Three of these, stacked in a 1.35 mm wide slot, connect a surge module's earth pin to a mounting rail. X runs along the slot from the middle, Y forward from the rail's front face. The rail's lips are 1 mm thick and lie at X ±13.5 to ±17.5. The pin, 1.8 mm along X and 1.2 mm thick, comes down at X 0 to below Y 10.6; each piece should grip it with at least 3 N a side. The slot is open to the rear from X -19.5 to 15.9. It is 5.4 mm deep on the negative side and 2.9 mm on the other, with a shaft at X ±2.1 for the pin's contact. A pocket 1.8 mm wide at X 3.9, up to Y 5.4, can hold the piece until a 1.5 x 0.6 mm blade passes through at (0, 1.2). Each carries a third of 10 kA, 10/350 µs, and must keep its force at 80 °C. Make 600,000 a year.

The piece must be a spring and a conductor at once, so I use mill-hardened beryllium copper. All its springs work in the plane of the sheet, and a flat 0.4 mm blank does everything without bending. It is tinned after tumbling.

Two prongs stand 1.4 mm apart at their tips and spread about 0.2 mm a side on the pin. With a free length of 7.9 mm and a mean width of 0.95 mm, each grips with about 4 N, at some 470 MPa in its root. Together they have 0.68 mm², which a third of the surge warms by roughly 120 K.

A jaw and a claw, about 0.5 mm apart when free, pinch one 1 mm lip between them. A long arm leans on the other lip.

A barbed tang bites about 0.04 mm into each side of its pocket. The blade's slot is 2.3 x 0.8 mm, with 0.1 mm play above and below.

The model, in build123d:

```python
"""Earth foot. One of three stacked leaves, each with contact spots of its own; drawn free, as it stands off the rail."""

from build123d import *

def mirrored(half):
    return [*half, *[(-x, y) for x, y in reversed(half)]]


PLAY = 0.1
EARTH_PIN = 1.8
RIB = 0.6
RIB_Y = 1.2
EARTH_T, EARTH_R, EARTH_SEAT, HUB_Y, BELLY, ARM_END, CLAW_END, FORK, SPREAD = 0.4, 0.3, 5.4, 2.7, 0.15, 15.7, -19.2, 1.9, 0.2
TANG_X, TANG_W, BITE, LOCK_L = 3.9, 1.8, 0.05, 1.5  # a barbed tang holds the leaves until the blade through their slots locks them
PRONG = [(FORK, HUB_Y), (1.7, 9), (1.7, 11.8), (1.15, 11.8), (EARTH_PIN / 2 - SPREAD, 10.6), (0.85, 9.8), (0.85, HUB_Y)]
TANG = [(TANG_X + x, y) for x, y in mirrored([(TANG_W / 2 - PLAY, 3.4), (TANG_W / 2 + BITE, 3.9), (TANG_W / 2 - 2 * PLAY, EARTH_SEAT)])]
ARM = [(14, BELLY), (15, -0.85), (ARM_END, 0), (ARM_END, 0.9), (2.2, 1.25), (2.2, 1.9), (TANG[0][0], 1.9)]
CLAW = [(-2.6, HUB_Y), (-2.6, 5.1), (-4.6, 5.1), (CLAW_END, 3), (CLAW_END, -2.6), (-16.8, -2.6), (-15.8, -1.7),
        (-16.55, -0.95), (-17.1, -1.4), (-17.8, -1.4), (-17.8, 1.7), (-4.6, HUB_Y)]
JAW = [(-4.6, 2), (-15.4, 1), (-15.4, BELLY), (-14.6, -0.65), (-13.8, BELLY)]
EARTH_OUTLINE = [*ARM, *TANG, (TANG[-1][0], HUB_Y), *mirrored(PRONG), *CLAW, *JAW]


def shape(*outlines, r=0):
    with BuildSketch() as sketch:
        for outline in outlines:
            Polygon(*outline, align=None)
        if r:
            fillet(sketch.vertices(), r)
    return sketch.sketch


outline = shape(EARTH_OUTLINE, r=EARTH_R)
with BuildPart() as foot:
    extrude(outline, EARTH_T / 2, both=True)
    with BuildSketch():
        with Locations((0, RIB_Y)):
            SlotCenterToCenter(LOCK_L, RIB + 2 * PLAY)
    extrude(amount=EARTH_T, both=True, mode=Mode.SUBTRACT)

result = foot.part
```
